- Carries the upper bearing of the first moving wheel in a clockwork train.
- Datum: the wheel's upper face, z up.
- The wheel is moulded round the staff. Below the datum it has a hub 6 mm across and 2.6 mm deep, then a pinion 3.4 mm across at its roots.
- Upper bearing: a 1.3 mm hole in a plate 1.8 mm thick, underside at z = 4.1. A 45° funnel, 2.6 mm wide, leads in. The wheel needs 0.3 mm of end float and the pivot 0.15 mm of play.
- The next wheel's rim passes 1.12 mm from the axis, between z = 0.6 and 1.8.
- Worst load: 16 N sideways in the bearing, 5.3 mm above the datum, when a user forces the timer back.
- Oiled. 200,000 a year.

The passing rim allows a radius of hardly more than 1 mm, so I take 1.7 mm diameter and keep 0.27 mm clear. The load then decides the material: 16 × 5.3 = 85 N mm on that section gives about 175 MPa. A staff moulded in one with a glass-filled nylon wheel would break near 120 MPa, while cold-drawn 304 wire stands about 500.

Of the 9.9 mm length, 4 mm is buried in the wheel, down into its pinion. Smooth, that end would have only the nylon's shrinkage to keep it from turning or pulling out, so its lowest 3 mm has a straight knurl of 24 grooves, 0.1 mm deep. Rolling them raises the wire to 1.8 mm across, which leaves the pinion 0.8 mm of wall at its roots. Nylon in the grooves stops the staff from turning, and nylon over the ridges' upper ends keeps it from pulling out. A diamond knurl would hold harder, but the bearing's funnel only ever pushes the staff down into the wheel. At the bottom of the grooves 1.6 mm is left, where even the full 85 N mm would give only about 210 MPa. At the top, a pivot of 1.15 mm is turned, which leaves the 0.15 mm of play in its hole. Extruding it would take 54% off the section, and one blow on a free 304 pin manages only about 30%. The shoulder is a 45° cone that matches the bearing's funnel and limits the end float. A small chamfer on the tip helps it find the hole when the plate comes down over several staffs at once.

CAD program (CadQuery, mm):

```python
"""Second wheel staff."""

import cadquery as cq

TOP_T = 1.8
TRAIN_H = 11.2
WHEEL_T = 1.2
LEVELS = [5.9 + 1.8 * k for k in range(3)]
STAFF_D = 1.7
PIVOT_PLAY = 0.15
END_FLOAT = 0.3
LEAD_IN_D = 2.6
STAFF_GRIP = 4
STEEL_STAFF_Z = LEVELS[0] + WHEEL_T - STAFF_GRIP
TOP_HOLES = (1.3, 1.2, 1.2, 1, 1)
KNURL_L = 3
KNURL_D = 1.8
KNURL_DEPTH = 0.1
KNURL_GROOVES = 24


def steel_staff_section():
    r, pivot = STAFF_D / 2, (TOP_HOLES[0] - PIVOT_PLAY) / 2
    apex, tip = TRAIN_H - END_FLOAT + LEAD_IN_D / 2 - STEEL_STAFF_Z, TRAIN_H + TOP_T - STEEL_STAFF_Z
    return [(0, 0), (KNURL_D / 2, 0), (KNURL_D / 2, KNURL_L), (r, KNURL_L), (r, apex - r), (pivot, apex - pivot), (pivot, tip - 0.15), (pivot - 0.15, tip), (0, tip)]


# Origin: its knurled end, 4 mm below the wheel's upper face. Its shoulder suits the funnel
pin = cq.Workplane("XZ").polyline(steel_staff_section()).close().revolve(360, (0, 0, 0), (0, 1, 0))

# The straight knurl's V grooves, which key the staff in the wheel
grooves = cq.Workplane("XY").polarArray(KNURL_D / 2, 0, 360, KNURL_GROOVES).polygon(4, 2 * KNURL_DEPTH).extrude(KNURL_L)
pin = pin.cut(grooves)

result = pin
```
